This body holds a robot joint's gear, motor and bearings in line and bolts them into an arm link. Measured back from the output bearing's front face, it takes that bearing (90 mm outside) at 0 to 13 mm, a gear ring (85 mm, twelve M4 screws on 77 mm) at 38 to 48, a 5 mm motor shield behind it, a bonded stator (70 mm) at 59 to 77 and a rotor bearing (37 mm) at 86 to 93; a retainer with eight M4 screws on 102 mm closes the front, a 56 mm brake on three M3 studs on 73 mm the back, three 1.8 mm motor leads pass out beside the brake, 4.5 mm apart, and the link offers a 116 mm bore (at one of the two joints), a seat at 71 mm with eight M4 holes on 88 mm and a 4 mm dowel on 90 mm, and an 80 mm bore behind. It carries 157 N m of torque at peak and about 160 N m of bending; 200 are needed a year.

Gear, stator and output bearing must share one axis, so their seats are turned in one chucking from 6061 bar. Only the rear bearing's seat is cut from behind, because that bearing goes in against a shoulder from the brake's side. The piece is then drilled and anodised.

The bores step down from the front, 90, 85, 70.06 and 66 mm, so output bearing, gear and stator drop in from that end. The 0.06 mm at the stator is for glue. Outside, a 115.95 mm body ends in a flange at 71 mm, and a 79.95 mm neck runs on into the link with 4.9 mm of wall round the stator.

At the peak torque each of the eight mounting screws has 157 / 0.044 / 8 = 446 N sideways, which friction can carry. A 4 mm dowel hole clocks the joint. Three 2.4 mm holes let the motor leads out beside the brake.

CAD program (CadQuery, mm):

```python
"""Medium drive housing."""

import math
import cadquery as cq

FIT = 0.05  # play of a pilot, on the diameter, off the shaft
BOND = 0.06  # glue gap on the diameter
SEAT = 0.01  # interference of a bearing (k5 on the shaft, N6 in the housing) or an m6 dowel
LEAD = 0.5  # lead-in chamfer
PITCH = {3: 0.5, 4: 0.7}
DOWEL, DOWEL_L = 4, 10  # clocks each bolted joint face
LIP = 1.5  # the housing stands beyond the bearing and centres its retainer
BEARING_LIP = 2
BRAKE_EAR = 2
POST_ANGLE = 60
MOTOR_ANGLE = 240

od, body, retainer, count = 116, 71, 7, 8
roller, disc, cup = (60, 90, 13), 3, 22
retainer_m, retainer_count, retainer_pcd, retainer_screw = 4, 8, 102, 12
spline, spline_w, shield = 85, 10, 5
spline_m, spline_pcd, spline_count, spline_screw = 4, 77, 12, 25
stator, stack, rim, winding, winding_gap = 70, 18, 2, 5, 2
ball = (25, 37, 7)
neck, mount_m, mount_pcd, mount_screw, flange = 80, 4, 88, 16, 7
brake, post_m, post_pcd = 56, 3, 73
lead, pole = 1.8, 4.5

# stations of the parts along the axis
cup_z = -roller[2] - disc
spline_z = cup_z - cup
shield_z = spline_z - spline_w
motor_z = shield_z - shield
stack_z = motor_z - 1 - winding
stack_end = stack_z - stack
floor = stack_end - winding - winding_gap
abutment = floor - BEARING_LIP
rear = abutment - ball[2]


def facing(z, turn=0, under=False):
    """A workplane at z, looking up, or down if under, with its x axis turned about the part's axis."""
    a = math.radians(turn)
    return cq.Workplane(cq.Plane((0, 0, z), (math.cos(a), math.sin(a), 0), (0, 0, -1 if under else 1)))


def tap(m, engaged):
    """Blind threads for screws that go in so far: core and thread diameters, thread and core depths."""
    return m - PITCH[m], m, engaged + 2 * PITCH[m], engaged + 4 * PITCH[m]


# Seats of output bearing, circular spline and stator, from the front; then that of the rotor's fixed bearing, which goes in from behind.
# Its shoulder takes the wave generator's pull (126 N at most), and it is bored to the measured ring, so that the brake's flange nips this.
roller_r = roller[1] / 2
spline_r = spline / 2
stator_r = (stator + BOND) / 2
inner_r = stator / 2 - rim
lip_r = (ball[1] - 3) / 2
ball_r = (ball[1] - SEAT) / 2
neck_r = (neck - FIT) / 2
outer_r = (od - FIT) / 2

housing = (
    cq.Workplane("XZ")
    .polyline([
        (roller_r + LEAD, LIP), (roller_r, LIP - LEAD), (roller_r, -roller[2]),
        (spline_r + LEAD, -roller[2]), (spline_r, -roller[2] - LEAD), (spline_r, motor_z),
        (stator_r + 0.3, motor_z), (stator_r, motor_z - 0.3), (stator_r, stack_end),
        (inner_r, stack_end), (inner_r, floor),
        (lip_r, floor), (lip_r, abutment),
        (ball_r, abutment), (ball_r, rear + LEAD), (ball_r + LEAD, rear),
        (neck_r - LEAD, rear), (neck_r, rear + LEAD), (neck_r, -body),
        (outer_r - 1, -body), (outer_r, -body + 1),
        (outer_r, LIP - LEAD), (outer_r - LEAD, LIP),
    ])
    .close()
    .revolve(360, (0, 0, 0), (0, 1, 0))
)

housing = (
    housing.copyWorkplane(facing(LIP))
    .polarArray(retainer_pcd / 2, 0, 360, retainer_count)
    .cboreHole(*tap(retainer_m, retainer_screw - retainer + LIP))
)
housing = (
    housing.copyWorkplane(facing(motor_z))
    .polarArray(spline_pcd / 2, 0, 360, spline_count)
    .cboreHole(*tap(spline_m, spline_screw - spline_w - shield))
)
housing = (
    housing.copyWorkplane(facing(rear, POST_ANGLE, under=True))
    .polarArray(post_pcd / 2, 0, 360, 3)
    .cboreHole(*tap(post_m, 6 - BRAKE_EAR))
)

# One hole for each phase, straight under the end turns and clear of the brake.
lead_r = (brake + stator - 2 * rim) / 4
housing = (
    housing.copyWorkplane(facing(rear, MOTOR_ANGLE, under=True))
    .pushPoints([(lead_r, k * pole) for k in (-1, 0, 1)])
    .cskHole(lead + 0.6, lead + 1.4, 90, floor - rear)
)

housing = (
    housing.copyWorkplane(facing(-body, 180 / count, under=True))
    .polarArray(mount_pcd / 2, 0, 360, count)
    .cboreHole(*tap(mount_m, mount_screw - flange))
)
housing = (
    housing.copyWorkplane(facing(-body, 180, under=True))
    .pushPoints([(mount_pcd / 2 + 1, 0)])
    .hole(DOWEL, DOWEL_L / 2 + 1)
)

result = housing
```
